The hollow runway beams of a gantry need their ends closed, and a removable end plate has to be fixed there. Design the closure; 240 a year.

- The beam is welded steel tube, 200 mm wide and 120 mm high, with an 8 mm wall and 16 mm outer corner radii.
- Datum: the middle of the beam's top edge.
- The end plate is 10 mm thick and lies flat against the closure. Two M10 × 20 screws hold it, 68 mm to each side of the datum and 32 mm below it.
- A pleated cover is fixed to the end plate 81 mm above the datum. Allow a 200 N pull along the beam.
- The end plate comes off for service, with no access to the inside of the beam.
- Chips and coolant mist outside.

Nobody can hold a nut inside the beam, so the closure itself carries the threads. It is a flat S235 plate, laser-cut, with both holes drilled and tapped M10 in a jig, then welded across the tube's end and painted.

The outline repeats the tube, 200 × 120 mm with 16 mm corners, so it covers the whole sawn edge and nothing stands out past the beam.

The cover's pull tips the end plate about the beam's top edge: 200 N × 81 / 32 = 506 N, or about 250 N a screw. That is little for M10, so the screw's length sets the thickness. After the 10 mm end plate, 10 mm of screw is left, and a 12 mm plate takes all of it in thread.

CAD program (build123d, mm):

```python
"""Bulkhead, drawn lying flat: the origin is the middle of the beam's top edge, +Y is up and +Z points out of the beam."""

from build123d import *

RUNWAY_W = 200
RUNWAY_H = 120
RUNWAY_WALL = 8
END_BOLT_X = 68
END_BOLT_Z = -32
BULKHEAD_T = 12
UP = (0, 0, 1)
RIGHT = (1, 0, 0)
BACK = (0, 1, 0)
HIGH = (Align.CENTER, Align.CENTER, Align.MAX)


def frame(origin, z=UP, x=None):
    return Location(Plane(origin, x_dir=x or (BACK if abs(z[0]) == 1 else RIGHT), z_dir=z))


def facing(way, points):
    return [frame(point, way) for point in points]


def bore(places, d, depth):
    with Locations(*places):
        Cylinder(d / 2, depth, align=HIGH, mode=Mode.SUBTRACT)


def spots(points, z=0):
    return facing(UP, [(x, y, z) for x, y in points])


END_BOLTS = spots([(-END_BOLT_X, END_BOLT_Z), (END_BOLT_X, END_BOLT_Z)])

with BuildPart() as plate:
    with BuildSketch():
        with Locations((0, -RUNWAY_H / 2)):
            RectangleRounded(RUNWAY_W, RUNWAY_H, 2 * RUNWAY_WALL)
    extrude(amount=-BULKHEAD_T)
    bore(END_BOLTS, 10, BULKHEAD_T)

result = plate.part
```
